- Fixes the end of a crossbar to a drone's landing leg.
- Leg: bent tube, 25 mm outside, already fixed at both ends, so nothing can be slid along it. No holes may be made in it here.
- Crossbar end: a flat tongue 6 mm thick with a hole for an M4 bolt, 23 mm from the leg's axis. The bolt runs square to both leg and bar. The tongue's tip reaches 4.5 mm past the bolt, toward the leg. The tongue is cut from an 11 mm round with a 1 mm chamfer at the tip; 9.5 mm from the bolt, away from the leg, it meets a 21 mm round shoulder.
- The bar meets the leg 18.5° off square, tilted about that bolt.
- Pull along the bar in a hard landing: about 400 N.
- Mud, stubble and spray.
- 600 joints a year.

Since nothing can slide onto the leg, the collar is split, and making both halves alike means one part to mill and stock. It is profiled from 6061 bar, 12 mm high, then drilled in a jig.

The ring is 30 mm outside with a 25.1 mm bore. Each half stops 0.5 mm short of the middle, which leaves a 1 mm gap to pull up. The outer ear has its bolt 21 mm from the leg's axis and the inner ear at 23 mm, where the tongue's hole is.

The inner ear is cut back 3 mm from the middle, so a pair leaves a 6 mm slot for the tongue. The slot is open above and below to let the bar stand at 18.5°, and the tilted tip's corners then reach in to 17.7 mm from the leg's axis. The slot ends at 14.3 mm with a 3 mm radius at its root, so it has its full depth from 17.3 mm and the corners clear by about 0.4 mm. The 4.2 mm radius that blends the ears into the ring would be too big here: the full depth would start only at 18.5 mm, and the corners would foul the radius by about 0.08 mm a side and keep the ears from seating flat. Each ear keeps 4 mm there; half of 400 N on a 4 mm bolt gives 12.5 MPa. The inner bolt clamps the tongue, and the outer one closes the ring on the leg.

The part in CadQuery (millimetres):

```python
"""Crossbar collar. One of two like halves; their inner ears take the crossbar's tongue."""

import cadquery as cq

SPLIT = 1
SMALL_BLEND = 4.2
SLOT_BLEND = 3  # at the slot's root; SMALL_BLEND would foul the corners of the tilted tongue
CLEAR = {3: 3.4, 4: 4.5, 5: 5.5, 6: 6.6}
LEG_D = 25
BAR_TONGUE_T = 6
BAR_EYE_Z = 4.5
COLLAR_D, COLLAR_H, COLLAR_BOLT_X, COLLAR_EAR_X, COLLAR_EAR_W = 30, 12, (-21, 23), (-25, 28), 14


def block(x0, x1, y0, y1, z0, z1):
    return cq.Workplane("XY", origin=(x0, y0, z0)).box(x1 - x0, y1 - y0, z1 - z0, centered=False)


# A disc with rectangular lugs that run into it with a radius
collar = (
    cq.Workplane("XY")
    .circle(COLLAR_D / 2)
    .extrude(COLLAR_H / 2, both=True)
    .union(block(*COLLAR_EAR_X, -COLLAR_EAR_W / 2, COLLAR_EAR_W / 2, -COLLAR_H / 2, COLLAR_H / 2))
)
collar = (
    collar.edges("|Z")
    .edges(cq.selectors.BoxSelector((-COLLAR_D / 2, -COLLAR_D / 2, -COLLAR_H), (COLLAR_D / 2, COLLAR_D / 2, COLLAR_H)))
    .fillet(SMALL_BLEND)
)

collar = collar.cut(cq.Workplane("XY").circle(LEG_D / 2 + 0.05).extrude(COLLAR_H, both=True))
collar = collar.cut(block(-COLLAR_D, COLLAR_D, -COLLAR_D, SPLIT / 2, -COLLAR_H, COLLAR_H))

recess = COLLAR_BOLT_X[1] - BAR_EYE_Z - SMALL_BLEND
slot = (
    block(recess, 2 * COLLAR_D, -COLLAR_D, BAR_TONGUE_T / 2, -COLLAR_H, COLLAR_H)
    .edges("|Z").edges("<X").edges(">Y")
    .fillet(SLOT_BLEND)
)
collar = collar.cut(slot)

bolt_holes = (
    cq.Workplane("XZ", origin=(0, COLLAR_EAR_W / 2, 0))
    .pushPoints([(x, 0) for x in COLLAR_BOLT_X])
    .circle(CLEAR[4] / 2)
    .extrude(COLLAR_EAR_W / 2)
)
collar = collar.cut(bolt_holes)

result = collar
```
